Three AA cells lie side by side in a toy's battery bay, pointing alternately. At each end one metal piece must join two neighbouring cells, plus to minus. That makes 400,000 a year, and the same piece should serve both ends.

Datum: the foot of the bay's end wall, at the middle cell; x into the bay, y across, z up, in mm. The cells' axes are at y 0 and -14.6, z 8.35. At one end of the bay the plus pole is at y 0, at the other at y -14.6. Behind each plus pole the wall has a window up to 4.8 wide, and above it, from z 12.35, a ramp that guides the pole. The minus pole is met by a 4.8 mm coil spring, which is soldered to your piece and presses with 5 N at most. The floor has a pilot hole for a 2.2 screw at x 6, y -7.3. Current is up to 1.1 A.

The coil spring gives the pressure, so this piece need not be springy and can be plain DC01 steel, 0.3 mm thick, stamped and bent. Nickel plating keeps rust off and takes solder.

Two equal tongues, 7 mm wide, stand against the wall, joined by a foot 8.4 mm deep with one screw hole between them. As the tongues are alike, the spring can be soldered to either, and one tool serves both ends. They end at z 12.15, just under the ramp, so the piece is set down and slid back beneath it.

Steel conducts worse than brass, but the path is only about 31 mm long with 2.1 mm² of section. That makes about 2 milliohms, or 2 mV at 1.1 A. Over the window a tongue acts as a short beam: 5 × 4.8 / 4 = 6 N mm, or about 57 MPa if 7 mm of its height shares the load, which this steel bears easily. The bends have an inner radius of 0.3 mm, equal to the thickness.

The model, in CadQuery:

```python
"""Bridge contact."""

import math
import cadquery as cq

CLEAR_D = 2.4
CELL_D = 14.3
CELL_PITCH = 14.6
BAY_L = 55.6
BAY_Z = 57.6
CELL_Z = BAY_Z + 1.2 + CELL_D / 2
CONTACT_T, CONTACT_R, CONTACT_W, CONTACT_FOOT, CONTACT_H = 0.3, 0.3, 7, 8.4, CELL_Z - BAY_Z + 3.8
CONTACT_SCREW_DX = BAY_L / 2 - 6
BRIDGE = ((-CELL_PITCH, 0), -CELL_PITCH / 2)


def contact_width(tongues, screw_y):
    return min(min(tongues) - CONTACT_W / 2, screw_y - 2.5), max(tongues) + CONTACT_W / 2


def contact(tongues, screw_y):
    """Tongues at these y that stand against the bay's end wall at x = 0, joined by a foot with a screw hole."""
    t, heel = CONTACT_T, CONTACT_T + CONTACT_R
    outer, inner = (heel - r * math.sqrt(0.5) for r in (heel, CONTACT_R))
    y0, y1 = contact_width(tongues, screw_y)

    strip = cq.Workplane("XY", origin=(heel + 1, y0, 0)).box(CONTACT_FOOT - heel - 1, y1 - y0, t, centered=False)
    for y in tongues:
        tongue = (
            cq.Workplane("XZ", origin=(0, y, 0))
            .moveTo(CONTACT_FOOT, 0)
            .lineTo(heel, 0)
            .threePointArc((outer, outer), (0, heel))
            .lineTo(0, CONTACT_H)
            .lineTo(t, CONTACT_H)
            .lineTo(t, heel)
            .threePointArc((inner, inner), (heel, t))
            .lineTo(CONTACT_FOOT, t)
            .close()
            .extrude(CONTACT_W / 2, both=True)
        )
        strip = strip.union(tongue)

    screw_hole = (
        cq.Workplane("XY", origin=(BAY_L / 2 - CONTACT_SCREW_DX, screw_y, 0))
        .circle(CLEAR_D / 2)
        .extrude(1)
    )
    return strip.cut(screw_hole)


result = contact(*BRIDGE)
```
